At its closed end, a hydraulic cylinder in a demolition grab swings on a 60 mm pin. Design the eye that surrounds this pin.

Datum is the cylinder's axis. The pin crosses it at right angles. To each side, 80 mm from the axis, stands a welded rib, and these ribs may be a few millimetres out of place. Two bought bronze bushes line the eye, one from each end: 70 mm outside, 50 mm long in the bore, with a flange 5 thick and 85 across. The cylinder's base is of weldable steel and will be shaped to suit your outside; the joint is permanent and gets hot.

The cylinder pushes with 458 kN and pulls with 297. The pin needs grease from a G1/8 nipple on top, where falling rubble passes. 150 a year.

The eye is a thick ring that must weld well to the base, so S355, turned from thick tube.

Between the ribs there are 160 mm. I make the eye 145 long; with both bush flanges it takes 155 and floats 2.5 mm to each side, which allows for ribs out of place.

The outside is 96 mm, so 13 mm remain round the 70 mm bore. Pulling is the worse case for the ring: 297,000 / (2 × 13 × 145) = 79 MPa on average. The edge of the nipple's hole, which lies in this section, sees about three times that, some 240 MPa, against a yield point of 355. In pushing, the base backs the ring directly. The bore is finished after welding, since the heat would leave it oval and the bushes loose. Chamfers of 1 mm lead the bushes in.

The bushes leave a gap of 45 mm in the middle, which serves as the grease room. The nipple's thread opens into it, in a milled seat 20 mm wide and 4 deep that gives the nipple a flat face on the round. A cone-head nipple stands 10.5 mm above its seat, so 6.5 mm of it stick out of the round, where rubble could knock it off. A guard ring of S355 therefore surrounds it, 20 mm inside, which lets the grease gun's coupler in, and 30 outside. It stands 8 mm above the round, 1.5 higher than the nipple. It is no wider, so that its weld has room beside the base's. With its foot cut to the round, it is welded on after the base; then the seat and the thread are cut through it, and the bore is finished.

The model, in build123d:

```python
"""Cylinder eye. The pin's axis is z, from one end of the eye; the cylinder's axis crosses it at z = 72.5, along x, and +y is up."""

from collections import namedtuple
from build123d import *

Thread = namedtuple("Thread", "d pitch core clear")  # major diameter, pitch, tap drill, clearance hole
G18 = Thread(9.728, 0.907, 8.8, 10)
LEAD = 1  # chamfer of the bore's and the outside's edges
BUSH_D = 70
NIPPLE_SEAT_D = 20
GUARD_D, GUARD_H = 30, 8  # the welded ring that keeps rubble off the nipple, and its height above the round
CYL_EYE_D, CYL_EYE_L, CYL_EYE_SINK = 96, 145, 4  # with its bushes the eye floats 2.5 a side between the welded ribs
LOW = (Align.CENTER, Align.CENTER, Align.MIN)


def drilled(*steps):
    """Sinks a stepped hole at the present locations. Each step is (diameter, depth); the last ends in the drill's point."""
    points, top = [(0, 0)], 0
    for d, depth in steps:
        points += [(d / 2, -top), (d / 2, -depth)]
        top = depth
    points.append((0, -top - 0.3 * steps[-1][0]))
    add(Solid.revolve(Face(Wire.make_polygon([(r, 0, z) for r, z in points])), 360, Axis.Z), mode=Mode.SUBTRACT)


def radial(r, angle, z):
    """A place on a round face, looking outward."""
    return Rot(0, 0, angle) * Pos(r, 0, z) * Rot(0, 90, 0)


def rims(part, d):
    """The circular edges of that diameter."""
    return part.edges().filter_by(GeomType.CIRCLE).filter_by(lambda e: abs(e.radius - d / 2) < 1e-4 and e.is_closed)


with BuildPart() as part:
    Cylinder(CYL_EYE_D / 2, CYL_EYE_L, align=LOW)
    Hole(BUSH_D / 2)  # H7, bored after welding
    chamfer(rims(part, CYL_EYE_D) + rims(part, BUSH_D), LEAD)
    with Locations(radial(CYL_EYE_D / 2 - CYL_EYE_SINK, 90, CYL_EYE_L / 2)):
        Cylinder(GUARD_D / 2, CYL_EYE_SINK + GUARD_H, align=LOW)
    with Locations(radial(CYL_EYE_D / 2 + GUARD_H, 90, CYL_EYE_L / 2)):  # cut through the guard once it is welded on
        drilled((NIPPLE_SEAT_D, GUARD_H + CYL_EYE_SINK), (G18.d, CYL_EYE_D / 2))

result = part.part
```
